Please design the live contact in a gel tank's lid. z = 0 is its mouth, with the lead leaving upward.

A fixed pin enters from below by 10.5 mm. It carries a lantern spring, 4.3 mm across when free, that is meant to be squeezed to 4.0 mm. The spring must slide in without catching, thousands of times.

At the other end a stranded lead is soldered on. Its jacket is 4 mm across, and one shrink sleeve must grip jacket and contact alike.

A nylon holder is moulded round the contact. It is 7 mm across at its thinnest and ends at z = 23.5. The lead may be pulled with 60 N, and the contact must not move in the nylon. Current is about 0.1 A, in damp, salty air. We need 6,000 a year.

It is a round part with a precise bore, so it is turned from brass bar and gold-plated against the salt.

The bore is 4 mm, which squeezes the spring by 0.15 mm on each side. A 0.3 mm lead-in at the mouth lets it enter without catching. The bore is 20 mm deep, well past the pin's tip. The outside is 5.6 mm, which leaves a 0.8 mm wall and at least 0.7 mm of nylon round it.

At z = 22 the outside steps down to 4 mm, for a tail 6 mm long. That step does two jobs. Nylon closes over it and keys the contact: 60 N on its 12 mm² is 5 MPa. The tail also has the jacket's diameter, so one sleeve grips both. A 2 mm hole in the tail takes the soldered strands. It runs through to the bore, so solder must be metered.

CAD program (FreeCAD, mm):

```python
"""Socket. Its mouth is z = 0."""

import math
import FreeCAD as App
import Part
from FreeCAD import Vector

SOCKET_L, SOCKET_D, SOCKET_BORE, SOCKET_DEEP, SOCKET_LEAD_IN = 28, 5.6, 4, 20, 0.3
TAIL_L, CORE_D = 6, 2  # solder cup
MOUTH_D = SOCKET_BORE + 2 * SOCKET_LEAD_IN
LEAD_D = 4

cone, shoulder = (SOCKET_BORE - CORE_D) / 2 / math.tan(math.radians(59)), SOCKET_L - TAIL_L
points = [(MOUTH_D / 2, 0), (SOCKET_D / 2, 0), (SOCKET_D / 2, shoulder), (LEAD_D / 2, shoulder), (LEAD_D / 2, SOCKET_L), (CORE_D / 2, SOCKET_L),
          (CORE_D / 2, SOCKET_DEEP + cone), (SOCKET_BORE / 2, SOCKET_DEEP), (SOCKET_BORE / 2, SOCKET_LEAD_IN)]
profile = Part.Face(Part.makePolygon([Vector(x, 0, z) for x, z in points + points[:1]]))
socket = profile.revolve(Vector(0, 0, 0), Vector(0, 0, 1), 360)

result = socket
Part.show(result)
```
